A welded machine base, 1000 mm wide, needs an end wall that also carries bolted fittings. With y from the centreline and z from the floor, the side rails end against it; their top is at z = 135 and their outer bend has a radius of 14 mm. Two floor brackets, 6 mm thick, fasten through upright slots, 9 mm wide and 15 mm long, at y = ±200 ± 28, z = 35 and 93, and each may pull down with 1.4 kN, 48 mm in front of the wall. Two bump plates, 8 mm thick, fasten at y = ±370 with offsets of ±32 and ±90, z = 43 and 101. All take M8 screws from outside, and nobody can reach behind the wall once the base stands on the floor. Four spare M8 places are wanted near the middle. The yearly need is 150.

Since nobody can hold a nut behind the wall, the plate itself must carry the threads. That settles 8 mm S235: it gives an M8 thread one diameter of engagement. A bracket's 1.4 kN, shared by four screws, is only 350 N each, and its 48 mm lever adds about as much pull on each of the upper two. The slots run the way of the load, so friction must hold it: at a coefficient of 0.15 that takes 2.3 kN of clamping a screw, and an M8 tightened to 20 N m gives about 12 kN.

The outline is a flat rectangle, 1000 × 130 mm, from 5 mm above the floor to the deck's level. Its top corners are rounded by 14 mm to follow the rails' bends, so the weld runs along one even edge.

There are 28 tapped holes: eight for the brackets, sixteen for the bump plates and four spare ones at y = ±115, z = 74 and 110. The laser cuts the outline, and a jig places the threads. The plate is then welded in and powder coated with the rest of the base, with a silicone plug in each thread to keep the powder out.

The model, in FreeCAD:

```python
"""Front plate, drawn flat: x is the brief's y, y is its height z above the floor, and the outer face lies on z = 0."""

import FreeCAD as App
import Part
from FreeCAD import Vector

FLOOR_GAP = 5
DECK_Z = 135
BASE_WIDTH = 1000
RAIL_T, RAIL_BEND = 6, 8
FRONT_T = 8
BRACKET = dict(y=200, bolts_y=56, bolts_z=(35, 93))
STOP_PLATE = dict(y=370, z=72, bolts=(-90, -32, 32, 90), rows=58)
SPARE_HOLES = [(y, z) for y in (-115, 115) for z in (74, 110)]

BRACKET_BOLTS = [(side * BRACKET["bolts_y"] / 2, z) for side in (-1, 1) for z in BRACKET["bolts_z"]]
STOP_BOLTS = [(y, side * STOP_PLATE["rows"] / 2) for y in STOP_PLATE["bolts"] for side in (-1, 1)]

w = BASE_WIDTH / 2
plate = Part.makeBox(BASE_WIDTH, DECK_Z - FLOOR_GAP, FRONT_T, Vector(-w, FLOOR_GAP, 0))
top_corners = [e for e in plate.Edges if e.BoundBox.ZLength > FRONT_T / 2 and e.CenterOfMass.y > DECK_Z - 1]
plate = plate.makeFillet(RAIL_BEND + RAIL_T, top_corners)

holes = [(side * BRACKET["y"] + y, z) for side in (-1, 1) for y, z in BRACKET_BOLTS]
holes += SPARE_HOLES
holes += [(side * STOP_PLATE["y"] + y, STOP_PLATE["z"] + z) for side in (-1, 1) for y, z in STOP_BOLTS]
plate = plate.cut([Part.makeCylinder(8 / 2, FRONT_T + 2, Vector(y, z, -1)) for y, z in holes])

result = plate
Part.show(result)
```
